In the knuckle drive of a robot hand, a turning screw moves a hollow rod up and down a barrel. This nut joins screw and rod.

- Screw: stainless steel, thread 3 x 0.6, greased.
- Rod: stainless steel, 5.97 mm outside. Its lower end is tapped 4.5 x 0.5 to a depth of 6.4 mm; the first 1.6 mm is bored clear to 4.6 mm.
- Barrel: reamed to 6.03 mm. The rod's lower end needs guidance in it and must not scrape the aluminium.
- At the bottom of the stroke, 1.7 mm is left between the rod's end and a bearing.
- Thrust is 92 N rated and 160 N at the peak, in both directions.
- The fitter must be able to tighten it from below with a plain blade.

The yearly need is 500.

A stainless screw wants a softer partner, so the nut is turned from phosphor bronze.

It screws 5.6 mm into the rod and stops on a flange. The outer thread ends 1.1 mm short of that flange, inside the rod's bored mouth, so its run-out can't keep the flange from seating.

The flange is 1.3 mm thick, which leaves 0.4 mm to the bearing at the lowest point. At 5.97 mm across it is meant to double as the rod's lower guide, bronze on aluminium with 0.06 mm of play. That takes a slimmer rod end. With the rod as it stands, the flange fails to keep the steel off the barrel: the rod is 5.97 mm down to its end, so the flange doesn't stand proud at all, and the steel scrapes along with it. The barrel's 6.03 mm leaves the flange no room to grow. So I ask the rod's designer to have the rod's lowest 9 mm, which never reach the bush at the barrel's top, turned down to 5.8 mm, and no parts should be made before that is on the rod's drawing; the flange then stands 0.085 mm proud all round.

The 3 x 0.6 thread runs right through, flange included: 6.9 mm, of which 6.1 lies clear of the slot. That is ten turns, about 27 mm2 of flank, so the rated thrust presses with about 3.4 MPa and the peak with 6. A slot of 1.6 x 0.8 mm across the lower face takes the blade. Threadlocker keeps the screw's friction from undoing the nut.

CAD program (OpenSCAD, mm):

```openscad
// Drive nut, where it sits in the rod: z points up, and the rod's lower end lies at z = -28.8.

$fn = 96;

RUN = 0.03;
BREAK = 0.3;
ROD_D = 6;
ROD_END = -28.8;
NUT_D = 4.5;
NUT_L = 5.6;
NUT_FLANGE = 1.3;  // guides the rod in the barrel; the rod's end above it is to be turned down to 5.8
SCREW_D = 3;
DRIVER_SLOT = [1.6, 0.8];

// Across the lower face of the nut, which lies at z.
module driver_slot(z) {
    width = DRIVER_SLOT[0];
    depth = DRIVER_SLOT[1];
    translate([-width / 2, -6, z - 1])
        cube([width, 12, depth + 1]);
}

r = NUT_D / 2;
flange = (ROD_D - RUN) / 2;
top = ROD_END + NUT_L;

difference() {
    rotate_extrude()
        polygon([
            [SCREW_D / 2, top],
            [r - BREAK, top],
            [r, top - BREAK],
            [r, ROD_END],
            [flange, ROD_END],
            [flange, ROD_END - NUT_FLANGE + BREAK],
            [flange - BREAK, ROD_END - NUT_FLANGE],
            [SCREW_D / 2, ROD_END - NUT_FLANGE]
        ]);
    driver_slot(ROD_END - NUT_FLANGE);
}
```
